Should someone forget the lock screws, this piece and its latch keep a 2.5 kg battery in an underwater vehicle: 100 N rearward, with a jerk.

Datum: the battery's axis and the rear face of the collar round it, rearward positive. The collar's bore is Ø120.8. At the bottom it has two slots, 13 mm either side of centre, 7.4 wide, from -6 to -3. At the top a latch, 52 wide, hinges to you on Ø2 pins, 65.5 above the axis at -10.8. Shut, its two side noses, 0.9 proud, need an edge to catch under, 63 above the axis, from -21 to -17.

The battery ends in a dome of radius 60, centred at -25.3. On its tip are a Ø19 knob, reaching 45, and a Ø35 pull ring that hangs to 33.5 below the axis. Both stay in reach. You come off by hand: tip rearward, then away. Salt water; 2,000 yearly.

The piece arches over the dome from the slots to the latch. Glass-filled PBT is stiff and takes up little water, and one moulding drawn along the axis makes the whole shape.

The band is 56 mm wide and 2.8 mm thick. A window 36.5 mm wide, from 19 above the axis to 34.5 below, lets the knob and the pull ring through.

At the bottom two feet, 6.8 mm wide, reach into the collar. Their toes stand 1.4 mm behind the bore's edge, in the slots. If they take half the load, 50 N on 2 × 6.8 × 1.4 mm² is under 3 MPa. Tipping the strap frees them, so no hinge is needed there.

At the top two ears, 4.3 mm thick at the root and 3.8 mm at the tip, stand 0.3 to 0.5 mm clear of the latch. Their Ø2 pin holes lie across the draw and are drilled afterwards. A 25° ramp on each ear leads the latch's nose in, and a ledge below catches it.

CAD program (FreeCAD, mm):

```python
"""Battery strap. x runs across, y up from the battery's axis, z rearward; the collar's rear face lies at z = 214.3."""

import math
import FreeCAD as App
import Part
from FreeCAD import Vector


def tan(degrees):
    return math.tan(math.radians(degrees))


DRAFT = 1.0
COLLAR_BORE = 60.4
SLOT_X, SLOT_WIDTH, SLOT_FORE, SLOT_AFT = 13, 7.4, 208.3, 211.3  # in the collar, for the toes of the strap
LATCH_Y = 65.5
LATCH_Z = 203.5
LATCH_FORE = 189
LATCH_HALF = 26
SNAP_Z = 195.5
SNAP_WIDTH = 4
SNAP_NUB = 0.9
PIN_D = 2  # the latch's hinge
STRAP_Y, STRAP_CENTRE, STRAP_R, STRAP_CROWN, STRAP_HALF, STRAP_WALL, STRAP_END = 3.5, 178.5, 74, 62, 28, 2.8, 216.2
STRAP_WINDOW, STRAP_WINDOW_TOP, STRAP_WINDOW_FOOT = 36.5, 19, -34.5


def outline(points):
    """A face through the points."""
    return Part.Face(Part.makePolygon([*points, points[0]]))


def wedge(rectangles):
    """A drafted block through rectangles (z, x0, x1, y0, y1)."""
    rings = [[Vector(x0, y0, z), Vector(x1, y0, z), Vector(x1, y1, z), Vector(x0, y1, z)] for z, x0, x1, y0, y1 in rectangles]
    faces = [outline(rings[0]), outline(rings[-1])]
    for a, b in zip(rings, rings[1:]):
        faces += [outline([a[i - 1], a[i], b[i], b[i - 1]]) for i in range(4)]
    return Part.Solid(Part.Shell(faces))


def drilled(point, normal, d, depth):
    """A hole into the face that has this point and normal."""
    return Part.makeCylinder(d / 2, depth + 1, point + normal, normal * -1)


def strap_crown(depth, half):
    """A solid under the strap's outer face, by depth."""
    sag = STRAP_CROWN - math.sqrt(STRAP_CROWN ** 2 - half ** 2)
    edge = STRAP_R - depth - sag
    lean = edge * tan(3)
    # drawn on the fore side of the axis, which keeps the seam clear of the strap
    a, b, c, top, d = [Vector(x, STRAP_Y, STRAP_CENTRE - r) for x, r in
                       ((-half - lean, 0), (half + lean, 0), (half, edge), (0, edge + sag), (-half, edge))]
    section = Part.Wire([Part.LineSegment(a, b).toShape(), Part.LineSegment(b, c).toShape(),
                         Part.Arc(c, top, d).toShape(), Part.LineSegment(d, a).toShape()])
    return Part.Face(section).revolve(Vector(0, STRAP_Y, STRAP_CENTRE), Vector(1, 0, 0), 360)


EAR_X, EAR_TOP, EAR_CREST, EAR_ROOT = (LATCH_HALF + 0.2, LATCH_HALF + 4.5), 69, 207, 63.5
LATCH_SKIRT = 62.6
STRAP_PIN_HOLES = [(Vector(s * EAR_X[1], LATCH_Y, LATCH_Z), Vector(s, 0, 0), PIN_D, 5) for s in (1, -1)]
FOOT_R, TOE_R, TOE_FORE, TOE_AFT = COLLAR_BORE - 0.25, COLLAR_BORE + 1.4, SLOT_FORE + 0.7, SLOT_AFT - 0.2
FOOT_HALF = SLOT_WIDTH / 2 - 0.3
FOOT = [(FOOT_R - 0.06, STRAP_END + 0.3), (FOOT_R - 1.2, STRAP_END + 1.5), (FOOT_R - 3.2, STRAP_END + 1.5), (FOOT_R - 2.2, TOE_AFT), (FOOT_R - 0.9, TOE_FORE), (TOE_R - 0.8, TOE_FORE), (TOE_R, TOE_FORE + 0.9), (TOE_R, TOE_AFT), (FOOT_R, TOE_AFT)]
SNAP_X = LATCH_HALF + SNAP_NUB
SNAP_REBATE = [(LATCH_HALF, 57), (SNAP_X + 0.25, 57), (SNAP_X + 0.25, LATCH_SKIRT - 0.2), (LATCH_HALF, LATCH_SKIRT + SNAP_NUB + 0.05)]
SNAP_LEAD = [(LATCH_HALF, EAR_TOP - 3), (LATCH_HALF + 4 * tan(25), EAR_TOP + 1), (LATCH_HALF, EAR_TOP + 1)]


def either_side(points, z0, z1):
    """An outline of the +x side and its mirror image, drawn out from z0 to z1."""
    return [outline([Vector(s * x, y, z0) for x, y in points]).extrude(Vector(0, 0, z1 - z0)) for s in (1, -1)]


def strap_window():
    r = STRAP_WINDOW / 2
    top, foot = STRAP_WINDOW_TOP - r, STRAP_WINDOW_FOOT + r
    height = 25
    wires = []
    for z, r in ((STRAP_END + 15, r), (STRAP_END + 15 + height, r + height * tan(DRAFT))):
        a, b, c, d = Vector(r, top, z), Vector(-r, top, z), Vector(-r, foot, z), Vector(r, foot, z)
        wires.append(Part.Wire([Part.Arc(a, Vector(0, top + r, z), b).toShape(), Part.LineSegment(b, c).toShape(),
                                Part.Arc(c, Vector(0, foot - r, z), d).toShape(), Part.LineSegment(d, a).toShape()]))
    return Part.makeLoft(wires, True, True)


def strap_moulding():
    ring = outline([Vector(r, 0, z) for r, z in FOOT]).revolve(Vector(0, 0, 0), Vector(0, 0, 1), 360)
    feet = [ring.common(wedge([(z, x - FOOT_HALF + k, x + FOOT_HALF - k, -70, -50) for z, k in ((TOE_FORE - 1, 0.11), (STRAP_END + 2, 0))]))
            for x in (SLOT_X, -SLOT_X)]

    strap = strap_crown(0, STRAP_HALF).cut(strap_crown(STRAP_WALL, STRAP_HALF + 6))
    strap = strap.common(Part.makeBox(200, 200, 100, Vector(-100, -100, STRAP_END)))
    x0, x1 = EAR_X
    shoulders = wedge([(STRAP_END, -x1, x1, 57, EAR_ROOT), (STRAP_END + 2.6, 0.1 - x1, x1 - 0.1, 57.1, EAR_ROOT - 1.5)])
    shoulders = shoulders.cut(strap_crown(STRAP_WALL - 0.6, STRAP_HALF + 6))
    strap = strap.fuse(shoulders).removeSplitter()
    strap = strap.fuse(feet).removeSplitter()
    strap = strap.cut(strap_window())

    ear = [(LATCH_FORE + 2, 61.5, EAR_TOP - 3), (LATCH_FORE + 5, 59.3, EAR_TOP - 0.2), (EAR_CREST, 59, EAR_TOP), (STRAP_END, 58.6, EAR_ROOT)]
    ears = [wedge([(z, s * (x0 + (STRAP_END - z) * tan(0.6)), s * (x1 - (STRAP_END - z) * tan(0.6)), y0, y1) for z, y0, y1 in ear])
            for s in (1, -1)]
    strap = strap.fuse(ears).removeSplitter()
    for cut in (SNAP_LEAD, SNAP_REBATE):  # a ramp and a ledge for the latch's nubs
        strap = strap.cut(either_side(cut, LATCH_FORE, SNAP_Z + SNAP_WIDTH))
    return strap


strap = strap_moulding()
strap = strap.cut([drilled(*hole) for hole in STRAP_PIN_HOLES])

result = strap.removeSplitter()
Part.show(result)
```
